A hand-turned cam under an aluminium beam holds down a drone's spray tank, and it needs a pivot that also fastens it. Taking the beam's underside as datum, the 3 mm wall has a 5 mm hole with a 90° countersink, 9 mm across. Below it come the cam, 4 mm thick with an 8.3 mm bore, and a rubber washer, 8.2 x 14 x 2 mm, which should be squeezed by about a fifth to brake the cam. An M4 countersunk screw, 55 mm long, comes down from the beam's top face, 50 mm above the datum. When the tank is thrown upward the cam pries on the pivot with 270 N, away from the beam. The place is wet with farm chemicals. Make 6,000 a year.

This one piece must be nut, bearing and clamp stop. I turn it from 16 mm hexagon bar in 6061-T6 in a single chucking, then anodise it. The hexagon stays as a 3 mm head for the spanner, and covers the 14 mm washer.

The journal is 8 mm across, 0.3 mm under the cam's bore. Its length below the beam is 4 + 2 - 0.4 = 5.6 mm, so tightening the screw always squeezes the washer by 0.4 mm and never locks the cam. A 90° cone above the journal seats in the countersink and centres the pivot. It ends at 5.6 mm across, short of the 5 mm hole, so it seats on the cone.

The M4 thread runs right through. The screw engages 6.7 mm of it, 1.7 diameters, which is ample for 270 N.

The part in CadQuery (millimetres):

```python
"""Latch nut."""

import math

import cadquery as cq

DRAG_T = 2  # the rubber washer under the cam, before it is squeezed
LATCH_T = 4
M4_SINK = 9
LATCH_SQUEEZE = 0.4
JOURNAL_D, JOURNAL_L, JOURNAL_TIP, LATCH_NUT_HEAD = 8, LATCH_T + DRAG_T - LATCH_SQUEEZE, 5.6, (16, 3)  # the shoulder nut that the latch turns on


def latch_nut_side():
    """(radius, height) along the shoulder nut, from its head to its cone, which seats in the beam's countersink."""
    return [(JOURNAL_D / 2, -JOURNAL_L), *((d / 2, (M4_SINK - d) / 2) for d in (JOURNAL_D, JOURNAL_TIP))]


LATCH_NUT_ENDS = (-JOURNAL_L - LATCH_NUT_HEAD[1], latch_nut_side()[-1][1])

flats, high = LATCH_NUT_HEAD
head = (
    cq.Workplane("XY", origin=(0, 0, LATCH_NUT_ENDS[0]))
    .polygon(6, flats / math.cos(math.pi / 6))
    .extrude(high)
)
nut = (
    cq.Workplane("XZ")
    .polyline([(0, -JOURNAL_L), *latch_nut_side(), (0, LATCH_NUT_ENDS[1])])
    .close()
    .revolve(360, (0, 0, 0), (0, 1, 0))
    .union(head)
    .faces(">Z")
    .workplane(origin=(0, 0, 0))
    .hole(4)  # M4
)

result = nut
```
